Rain must not get past the lidar of an outdoor robot, where it rises through the roof.

- The lidar's round base is 103 mm across. At its foot is a flat collar, 121 mm across, facing up.
- Above it, the roof has a flat face pointing down, from 107 to 121 mm across.
- The two faces are 6.5 mm apart, but the roof is a formed plastic skin and may stand 2 mm higher or lower.
- The roof lifts straight off for service and comes back down on the same place, many times.
- The only load is the closing force, which must not bow the roof.
- 100 a year.

The gap can be anything from 4.5 to 8.5 mm, so the seal must be soft and thick. I choose closed-cell foam, 10 mm thick. At the nominal gap it is squeezed by 35 %, and at the widest still by 15 %. An 8 mm ring would stand clear of a high roof.

The ring is 103 mm inside and 121 mm outside, so it covers the whole collar and is centred by the lidar's base. The roof presses on the outer 7 mm of its width.

That is 25 cm² of foam, and at the narrowest gap it is squeezed by 55 %. A common soft closed-cell rubber foam pushes back with about 90 kPa there, so with some 225 N, enough to bow a thin plastic roof. So the sheet must be of the softest grade, an EPDM foam that takes under 14 kPa at 25 % squeeze. It gives about 40 kPa at 55 %, so some 100 N, and about half of that at the nominal gap. Whether the roof keeps its shape against that is not shown yet: close a low roof on a first ring and measure it before the rest are cut.

It is laser-cut from self-adhesive sheet, which needs no tool. The adhesive side goes on the collar, so the ring stays put when the roof lifts.

CAD program (OpenSCAD, mm):

```openscad
// Lidar seal. The roof squeezes it on the base's collar from 10 to 6.5, so it stays shut if the roof stands 2 high or low.

$fn = 192;

eps = 0.01;
LIDAR_D = 103;
LIDAR_COLLAR = [121, 2.5];
LIDAR_SEAL_T = 10;

module seal() {
    difference() {
        cylinder(d = LIDAR_COLLAR[0], h = LIDAR_SEAL_T);
        translate([0, 0, -eps])
            cylinder(d = LIDAR_D, h = LIDAR_SEAL_T + 2 * eps);
    }
}

seal();
```
